A 10 kg capsule, 180 mm in diameter, is drawn up by slings into a round cut-out of 94 mm radius in the edge of an 8 mm aluminium plate. Two pads at each cut-out, centred 30 degrees to either side of the top, fill the 4 mm between them, keep the capsule from rattling or swaying, and take about 145 N each when the slings are tight. They live outdoors in sun and rain, and 1,200 are used a year.

To stop rattling, the pad has to stay squeezed, so it is thicker than its gap: 4.6 mm free in 4 mm, a squeeze of 13%. It covers 20 degrees of the arc, about 32 mm, and the plate's full 8 mm thickness. The pressure is then 145 / (32 × 8) = 0.57 MPa, which suits a rubber of about 60 Shore A at that squeeze.

EPDM stands sun, ozone and water. The shape has no holes or steps, so it is cut from sheet and needs no mould. The back follows the 94 mm radius and is glued to the plate's edge. Two separate short pads also leave the top of the capsule free, so it settles on both and centres itself.

The model, in CadQuery:

```python
"""Sway pad."""

import cadquery as cq

CAPSULE_D = 180
TRUSS_T = 8
PAD_T = 4
PAD_FREE = 4.6

back = CAPSULE_D / 2 + PAD_T
pad = (
    cq.Workplane("XZ")
    .polyline([(back - PAD_FREE, 0), (back, 0), (back, TRUSS_T), (back - PAD_FREE, TRUSS_T)])
    .close()
    .revolve(20, (0, 0, 0), (0, 1, 0))
)

result = pad
```
